Four long screws hold a motor together from end to end, 40,000 a year. Taking the front flange's mounting face as zero, each one seats on the rear housing at 110.5 mm, passes 3.4 mm holes through two aluminium housings, and grips M3 threads in the die-cast aluminium flange between 7 mm and zero. It must not stand out of the mounting face. At the rear there is room for a head 5.9 mm across, reached only from behind. Friction in the joints has to carry 2.7 N m of motor torque at about 26 mm radius, which takes some 170 N from each screw. The housings warm by 80 K in service and must neither loosen nor overload the screws.

Heat matters more than torque here. Over the 103.5 mm clamped length, aluminium outgrows steel by 103.5 × 11e-6 × 80 = 0.09 mm. That adds about 180 MPa to the shank, or 1 kN on its 5.6 mm².

So the screw is 23MnB4, hardened, with a slim 2.68 mm shank. A full 3 mm shank would be stiffer and add about 1.3 kN. Tightened to 1.5 kN cold, it reaches 2.5 kN hot, or about 500 MPa at the thread.

The form suits cold heading, and the M3 thread is rolled on the same thin shank without cutting. It is 110 mm long under the head, so its tip stays 0.5 mm inside the mounting face and 6.5 mm of thread engages. The thread is 12 mm long. The 5.5 mm head has a 2.5 mm hexagon socket, driven from behind. Zinc plating protects it.

CAD program (build123d, mm):

```python
"""Tie screw. Draws rear housing, stator housing and flange together; its head is that of ISO 4762.

Z runs rearward from the seat under the head, which lies 110.5 mm behind the flange's mounting face; the tip is at z = -110.
"""

from build123d import *

CAP_HEADS = {2: (3.8, 1.5), 2.5: (4.5, 2), 3: (5.5, 2.5)}  # ISO 4762: head and key
TIE_L, TIE_SHANK, TIE_THREAD = 110, 2.68, 12  # M3 rolled on a thin shank


def section(*points):
    """Half a section (radius, z) of a round piece."""
    with BuildSketch(Plane.XZ) as sketch:
        Polygon(*points, align=None)
    return sketch.sketch


def ring(outside, bore, length):
    with BuildPart() as part:
        with BuildSketch():
            Circle(outside / 2)
            Circle(bore / 2, mode=Mode.SUBTRACT)
        extrude(amount=length)
    return part.part


def make_cap_screw(size, length):
    """ISO 4762."""
    head, key = CAP_HEADS[size]
    with BuildPart() as part:
        revolve(section((0, -length), (0.38 * size, -length), (size / 2, 0.12 * size - length), (size / 2, 0), (head / 2, 0),
                        (head / 2, 0.9 * size), (head / 2 - 0.1 * size, size), (0, size)), Axis.Z)
        with BuildSketch(Plane.XY.offset(size)):
            RegularPolygon(key / 2, 6, major_radius=False)
        extrude(amount=-0.55 * size, mode=Mode.SUBTRACT)
    return part.part


with BuildPart() as part:
    add(make_cap_screw(3, TIE_L))
    with Locations((0, 0, TIE_THREAD - TIE_L)):
        add(ring(4, TIE_SHANK, TIE_L - TIE_THREAD), mode=Mode.SUBTRACT)

result = part.part
```
